Design the running surface of an indoor robot's drive wheel. The wheel has to be 180 mm across and runs on gritty concrete.

The aluminium rim is ready: 150 mm across, with a raised, knurled band of 165 mm, its edges chamfered by 1 mm. Taking the band's inboard edge as zero, the band runs from 0 to 40 mm and the plain rim from −7 to 51 mm. A fixed arm stands at −9 mm. The end of its pivot shaft, 28 mm across and centred 91 mm behind the wheel's axis, stands out to −6.5 mm.

One wheel carries 4.9 kN, drives and brakes with up to 162 N m, and is scrubbed sideways when the robot turns on the spot. Speed is just under 1 m/s. The surface must never creep round the rim or peel off it. When it is worn, rim and all are exchanged. We need 400 a year.

Creep and peeling decide this part, so it is moulded straight onto the primed rim and wraps the knurled band. At 162 N m the band sees 162 / 0.0825 = 1,960 N over π × 165 × 40 mm², about 0.1 MPa of shear.

The material is polyurethane of 95 Shore A, hard enough to carry 4.9 kN on a narrow face and tough against grit. I estimate that it flattens by 0.8 mm, to be tested.

The tread is 50 mm wide, from −5 to 45 mm, which leaves 1.5 mm to the end of the pivot shaft. Over the band it is 7.5 mm thick, and on each side a 5 mm wall reaches down to the plain rim. These walls hold the edges when the wheel scrubs, and the nearly even thickness helps the moulding fill and cool.

The sides lean in by 0.5 mm to release from the mould. Chamfers of 2 mm keep the running edges from tearing.

The model, in CadQuery:

```python
"""Tread. Polyurethane of 95 Shore A on the knurled and primed rim; by estimate, 500 kg flattens it 0.8 mm, a tenth of its thickness.

z = 0 is the tread's inboard side, 5 mm inboard of the band's inboard edge, and z points outboard.
TREAD_AT is the distance of that side from the middle between this wheel and its twin.
"""

import cadquery as cq

WHEEL_D, TREAD_W, TREAD_AT, TREAD_EDGE, TREAD_TAPER = 180, 50, 148, 2, 0.5
RIM_D = 150
CROWN_D, CROWN_W, CROWN_EDGE = 165, 40, 1  # the tread wraps round this knurled band of the rim, which keeps its walls even
CROWN_AT = TREAD_AT + (TREAD_W - CROWN_W) / 2


def crown(start):
    """The corners of the rim's crown, for a piece that starts at start."""
    z = CROWN_AT - start
    return [(RIM_D, z), (CROWN_D, z, CROWN_EDGE), (CROWN_D, z + CROWN_W, CROWN_EDGE), (RIM_D, z + CROWN_W)]


TREAD = [(RIM_D, 0), (WHEEL_D, TREAD_TAPER, TREAD_EDGE), (WHEEL_D, TREAD_W - TREAD_TAPER, TREAD_EDGE), (RIM_D, TREAD_W), *crown(TREAD_AT)[::-1]]


def chamfered(corners):
    """A half section's corners as (radius, z), with their chamfers cut."""
    points, out = [cq.Vector(c[0] / 2, c[1]) for c in corners], []
    for k, (corner, here) in enumerate(zip(corners, points)):
        edge = corner[2] if len(corner) > 2 else 0
        near = (points[k - 1], points[(k + 1) % len(points)])
        out += [here + (other - here).normalized() * edge for other in near] if edge else [here]
    return [(p.x, p.y) for p in out]


result = cq.Workplane("XZ").polyline(chamfered(TREAD)).close().revolve(360, (0, 0), (0, 1))
```
